This head closes a hollow aluminium mast, 146 x 85 mm outside with a 2.2 mm wall and grooves that stand 3 mm into its front, and holds a screen on the VESA 75 pattern, centred 152 mm above the mast's end and 13 mm ahead of its front, leaning back 15 degrees. It also carries a 19 mm key switch with flats 17.2 mm apart in front, 27 mm up, and behind it a lid with a stop button, 100 x 76 mm, with M4 screws on 84 x 60 mm; the mast has M4 holes behind at x ±45, 9 and 36 mm below its end, and one in front, 6 mm below. The screen may be pushed with 100 N; leads pass inside, and 60 are needed a year for indoor use.

A leaning, hollow neck on a hollow box has undercuts from every side. A mould would need several slides, too much for 60 a year, so I print it in PA12 powder, then smooth and paint it.

The body continues the mast's outline for 86 mm. Below it a spigot reaches 45 mm into the mast, with 0.6 mm of play at each side and at the grooves. Its back lies against the mast's rear wall, where the four screws draw it tight. The front screw's boss has the same 0.6 mm of play at the front wall: from the spigot's back to its face are 80 mm, and the mast has 80.6 mm of room. Powder prints vary by about 0.3 mm over that depth, so with only 0.1 mm of play some heads would jam by 0.2 mm, and by more in a tight mast; with 0.6 mm the deepest print still has 0.3 mm to spare for such a mast. The front screw goes in last, with thread locker, and is turned only until its head touches, since a hard pull would draw the mast's wall in across the gap.

The neck is 96 mm wide and ends in the leaning screen face, with a 22 mm hole for the lead. The back has a 68 x 66 mm opening under the lid, through which the switches are fitted and wired. A bar inside takes the ties of the mast's leads.

Threads in nylon wear, so every screw gets a threaded insert; those for mast and lid sit in round bosses.

The model, in CadQuery:

```python
"""Mast head. Carries the key switch and, on a lid over its open back, the stop button; its hollow neck ends in the screen's VESA face."""

import math
import cadquery as cq

MAST_W, MAST_D, MAST_WALL, MAST_CHAMFER = 146, 85, 2.2, 8
MAST_Y, MAST_SEAM, MAST_TOP = 225, 1411, 1497
GROOVE_X, GROOVE_W, GROOVE_DEEP = 15, 4, 3
LINE_X, LINE_Y, LINE_DEEP = 62, (28, 57), 0.8  # fine seams along the front edges and the sides
MAST_SCREW_X = 45
SPIGOT_H, SPIGOT_PLAY, SPIGOT_SCREWS, NECK_W, VESA = 45, 0.6, (9, 36), 96, 75  # VESA 75
KEY_Z, KEY_D, FRONT_SCREW_DROP = 1438, 19, 6
KEY_FLATS = 17.2
LID_OPENING = (68, 66)
LID_PITCH = (84, 60)
SCREEN_LEAN = 15
SCREEN_Y = 187
SCREEN_Z = 1570
BEZEL_T = 14
BACK_T = 12
WALL = 3
SIDES = (-1, 1)


def block(x, y, z):
    """A box between two limits along each axis."""
    size = [b - a for a, b in (x, y, z)]
    return cq.Workplane(origin=(x[0], y[0], z[0])).box(*size, centered=False)


def slab(w, l, r, z0, z1, y=0):
    """A rectangle with round corners, from z0 to z1."""
    return cq.Workplane(origin=(0, y, z0)).box(w, l, z1 - z0, centered=(True, True, False)).edges("|Z").fillet(r)


def mast_prism(inset, z0, z1):
    """The mast's section, inset from its outside; origin in the middle of the front face."""
    return (
        cq.Workplane(origin=(0, inset, z0))
        .box(MAST_W - 2 * inset, MAST_D - 2 * inset, z1 - z0, centered=(True, False, False))
        .edges("|Z")
        .chamfer(MAST_CHAMFER - inset * (2 - math.sqrt(2)))
    )


HEAD_H = MAST_TOP - MAST_SEAM
HEAD_FIXINGS = [(s * MAST_SCREW_X, -drop) for drop in SPIGOT_SCREWS for s in SIDES]
LEAN = math.radians(SCREEN_LEAN)
SCREEN = cq.Plane((0, SCREEN_Y - MAST_Y, SCREEN_Z - MAST_SEAM), (1, 0, 0), (0, -math.cos(LEAN), math.sin(LEAN)))  # the middle of the glass, z toward the user
SCREEN_BACK, TIE_BAR_Y, FRONT_BOSS_Y = -BEZEL_T - BACK_T, MAST_D - MAST_WALL - 9, MAST_WALL + SPIGOT_PLAY  # the front boss has the spigot's play too

pad = cq.Plane(SCREEN.toWorldCoords((0, 0, SCREEN_BACK)), SCREEN.xDir, SCREEN.zDir)


def on_pad(up, out):
    p = pad.toWorldCoords((0, up, out))
    return p.y, p.z


def back_fixings(d):
    """Cylinders at the screws of the spigot and of the lid."""
    spigot_screws = cq.Workplane("XZ", origin=(0, MAST_D - MAST_WALL, 0)).pushPoints(HEAD_FIXINGS).circle(d / 2).extrude(9)
    lid_screws = cq.Workplane("XZ", origin=(0, MAST_D, HEAD_H / 2)).rarray(*LID_PITCH, 2, 2).circle(d / 2).extrude(9)
    return spigot_screws.union(lid_screws)


def front_fixing(d):
    """A cylinder at the front screw."""
    return cq.Workplane("XZ", origin=(0, FRONT_BOSS_Y, -FRONT_SCREW_DROP)).circle(d / 2).extrude(-9)


head = mast_prism(0, 0, HEAD_H).faces("<Z").edges().chamfer(0.6).faces(">Z").edges().fillet(4)
for s in SIDES:
    head = head.cut(block((s * GROOVE_X - GROOVE_W / 2, s * GROOVE_X + GROOVE_W / 2), (0, GROOVE_DEEP), (KEY_Z - MAST_SEAM + 20, HEAD_H)))
    lines = [(s * LINE_X, 0), *[(s * MAST_W / 2, y) for y in LINE_Y]]
    head = head.cut(cq.Workplane().pushPoints(lines).circle(LINE_DEEP).extrude(HEAD_H))

# spigot and neck
spigot = slab(
    MAST_W - 2 * (MAST_WALL + SPIGOT_PLAY),
    MAST_D - 2 * MAST_WALL - GROOVE_DEEP - SPIGOT_PLAY,
    12,
    -SPIGOT_H,
    0,
    (MAST_D + GROOVE_DEEP + SPIGOT_PLAY) / 2,
)
head = head.union(spigot.faces("<Z").edges().chamfer(1))
neck = (
    cq.Workplane("YZ")
    .polyline([on_pad(-48, 0), (5, HEAD_H - 6), (MAST_D - 12, HEAD_H - 2), on_pad(48, -16), on_pad(48, 0)])
    .close()
    .extrude(NECK_W / 2, both=True)
    .edges(cq.selectors.NearestToPointSelector((0, *on_pad(48, -16))))
    .fillet(8)
)
head = head.union(neck)
head = head.cut(slab(MAST_W - 12, MAST_D - 14, 9, -SPIGOT_H, 4, MAST_D / 2 + 1))
head = head.cut(mast_prism(4, 4, HEAD_H - 4))
neck_hollow = (
    cq.Workplane("YZ")
    .polyline([on_pad(-40, -9), (12, HEAD_H - 5), (MAST_D - 17, HEAD_H - 5), on_pad(43, -15), on_pad(43, -9)])
    .close()
    .extrude(NECK_W / 2 - WALL, both=True)
)
head = head.cut(neck_hollow)
head = head.cut(cq.Workplane(pad).circle(11).extrude(-10))
head = head.cut(cq.Workplane(pad).rarray(VESA, VESA, 2, 2).circle(2.5).extrude(-7.5))
head = head.union(back_fixings(12)).union(front_fixing(10))

# the bar that the mast's leads are tied to
head = head.union(block((-MAST_SCREW_X, MAST_SCREW_X), (TIE_BAR_Y, TIE_BAR_Y + 3), (-SPIGOT_SCREWS[1] - 3, 3 - SPIGOT_SCREWS[1])))
head = head.cut(back_fixings(5)).cut(front_fixing(5))

# a hole with two flats, which keeps the lock's body from turning
key_face = cq.Workplane("XZ", origin=(0, 0, KEY_Z - MAST_SEAM))
key_flats = cq.Workplane("XZ", origin=(0, 0, KEY_Z - MAST_SEAM)).rect(KEY_FLATS + 0.3, KEY_D + 1.3).extrude(-4)
head = head.cut(key_face.circle((KEY_D + 0.3) / 2).extrude(-4).intersect(key_flats))

# the switches are fitted and wired through here
lid_opening = (
    cq.Workplane("XZ", origin=(0, MAST_D, HEAD_H / 2))
    .rect(*LID_OPENING)
    .extrude(4)
    .edges("|Y")
    .fillet(6)
)
head = head.cut(lid_opening)

result = head
```
